- Upright shaft that carries and turns a meat spit. Heights are from the underside of its lower bearing.
- Lower bearing: 32006 taper roller, bore 30 mm, height 0 to 17. It takes the weight.
- Upper bearing: 6006, bore 30 mm, 30 to 43. Lip seal for a 30 mm shaft, 44.5 to 49.5.
- Below: reducer with an 18 mm hollow bore, -90 to -12; key 6 mm wide, 40 long.
- Above: a lift-off hub, bore 25 mm, stands on the shaft at 52. Its web ends at 70; key 8 x 7 x 16 mm.
- Over the hub, the spit's foot has a 16 mm bore from 71 to 84, with a 19 mm mouth. It should find the shaft from 5 mm aside.
- Load 2,943 N down; torque 40 N m, peak 70 N m; 3 rpm.
- Fat and water above the seal. 150 a year.

The shaft is turned from stainless 304, because its upper end is washed daily. The bearing and seal seats are ground.

The weight enters at a shoulder under the hub, where 2,943 N on 125 mm² is 24 MPa, and leaves through a 36 mm collar on the taper bearing's inner ring. The same collar spaces the upper bearing.

The reducer end is just under 18 mm. Its key seat leaves a 14.5 mm round core, which sees 16 x 70,000 / (π x 14.5³) = 117 MPa at peak torque.

The hub's key seat is the weak spot. Its straight flank, 3.3 x 8 mm, sits 10.2 mm from the axis and takes 148 MPa at 40 N m, but about 260 MPa at 70 N m, past the yield of 304. A longer key doesn't fit the hub's web, so the motor's current must be limited to about 55 N m.

The nose is 15.9 mm and ends in a cone of 8.9 mm. Against a 19 mm mouth, that catches a spit 5 mm off centre.

The model, in CadQuery:

```python
"""Spit shaft, upright along z. The lower bearing's underside, the brief's height 0, is at z = 116 (TAPER_Z)."""

import cadquery as cq

TIGHT = 0.005  # on the radius of the bearing seats, for k5
SLOT_Z = 186
BRIDGE_TOP = 110
TAPER_Z = 116
STEADY_Z = 146
HUB_SEAT = 168


def turned(points):
    """A half section through (radius, z), revolved about z."""
    return cq.Workplane("XZ").polyline(points).close().revolve(360, (0, 0), (0, 1))


def key_outline(width, floor, zs):
    """A round-ended DIN 6885 key, or its seat, open toward +y."""
    return (
        cq.Workplane("XZ", origin=(0, floor, 0))
        .center(0, sum(zs) / 2)
        .slot2D(zs[1] - zs[0], width, 90)
    )


SPIT_KEYS = {"Reducer key": (6, 6, 5.5, (45, 85)), "Hub key": (8, 7, 8.5, (HUB_SEAT + 1, SLOT_Z - 1))}  # width, height, floor, ends

seat = 15 + TIGHT
shaft = turned([(0, 30), (8.5, 30), (8.99, 30.5), (8.99, BRIDGE_TOP), (14.5, BRIDGE_TOP), (seat, BRIDGE_TOP + 0.5), (seat, TAPER_Z + 17), (18, TAPER_Z + 17), (18, STEADY_Z),
                (seat, STEADY_Z), (seat, HUB_SEAT - 0.5), (14.5, HUB_SEAT), (12.48, HUB_SEAT), (12.48, SLOT_Z - 0.5), (12, SLOT_Z), (7.95, SLOT_Z), (7.95, 194), (4.45, 199), (0, 199)])
for width, _, floor, ends in SPIT_KEYS.values():
    shaft = shaft.cut(key_outline(width, floor, ends).extrude(-10))

result = shaft
```
